Needed: 2,000 nuts a year that clamp a motor's front bearing on its shaft and give the shaft seal a surface to run on. Heights are from the nut's outer face, z = 0, inward negative.

- Shaft: thread M20 x 0.75; the nut first passes over a 19 k6 end; medium-strength thread locker keeps it from turning loose and seals the thread, which would else leak past the shaft seal
- Bearing: inner ring 20 to 28.6 across, face at z −8; just outside it lies a rubber seal that mustn't be touched
- Shaft seal: for a 30 mm shaft, z −1.5 to −6.5, pushed on from the front with its closed side first; a gearbox brings oil to its lip, but with a coupling or belt the lip has only grease
- Speed: 5,000 rpm, both ways
- A coupling hub may stand right in front of z 0, so nothing projects there
- Tightened from the front, before the seal and its retainer go on; the outside is within reach then, but mustn't be gripped

The lip rubs at π × 0.03 × 83.3 = 7.9 m/s, with a coupling or belt on nothing but grease, so its track must be hard and smooth. The nut is turned from 42CrMo4, hardened, and plunge-ground to 30 outside.

It is 8 long, which fills the room between bearing and face. The front edge is rounded to 0.6, so that the seal's lip isn't cut as it goes on.

The last 0.6 mm steps down to 27 across. This nose bears on the inner ring alone and holds the wider body off the bearing's rubber seal.

Flats or slots in the outside would ruin the track. Two blind holes in the face, 3 mm across and 3.5 deep on a 25 circle, take a pin wrench instead. They leave 1 mm of wall to the thread and to the track.

CAD program (CadQuery, mm):

```python
"""Shaft nut."""

import math
import cadquery as cq

LEAD = 0.5  # lead-in chamfers
SEAL = (30, 40, 5)  # form A of DIN 3760, its spring side outward, toward a gearbox's oil
NUT_EDGE_R = 0.6  # the lead-in of DIN 3760 for a seal that goes on closed side first
NUT_L = 8
NUT_HOLE = (3, 3.5)  # for a pin wrench: diameter, depth
NUT_HOLE_CIRCLE = 25
FRONT_BEARING = (20, 47, 14, 28.6, 7.9)  # 6204-2RS C3, fixed
COLLAR_D = 27
DRILL_POINT = 140


def tan(degrees):
    return math.tan(math.radians(degrees))


NUT_HOLES = [(NUT_HOLE_CIRCLE / 2, 0), (-NUT_HOLE_CIRCLE / 2, 0)]


def half_section(points):
    """The sketch that a round piece is revolved from; points are (radius, z)."""
    return cq.Workplane("XZ").polyline(points).close()


def drilled(d, depth, point=DRILL_POINT):
    """A blind hole down from z = 0, with the drill's point."""
    return half_section(
        [(0, 0), (d / 2, 0), (d / 2, -depth), (0, -depth - d / 2 / tan(point / 2))]
    ).revolve(360, (0, 0, 0), (0, 1, 0))


def nut_outline(stock=0):
    """(radius, z) from the face's edge to the nose that bears on the inner ring; the seal's lip runs on the outside."""
    r = SEAL[0] / 2 + stock
    return [(r, 0), (r, 0.6 - NUT_L), (COLLAR_D / 2, 0.6 - NUT_L), (COLLAR_D / 2, -NUT_L)]


bore = FRONT_BEARING[0] / 2
nut = (
    half_section([(bore + LEAD, 0), *nut_outline(), (bore + 0.3, -NUT_L), (bore, 0.3 - NUT_L), (bore, -LEAD)])
    .revolve(360, (0, 0, 0), (0, 1, 0))
    .faces(">Z")
    .edges(cq.selectors.RadiusNthSelector(-1))
    .fillet(NUT_EDGE_R)
)
for x, y in NUT_HOLES:
    nut = nut.cut(drilled(*NUT_HOLE).translate((x, y, 0)))

result = nut
```
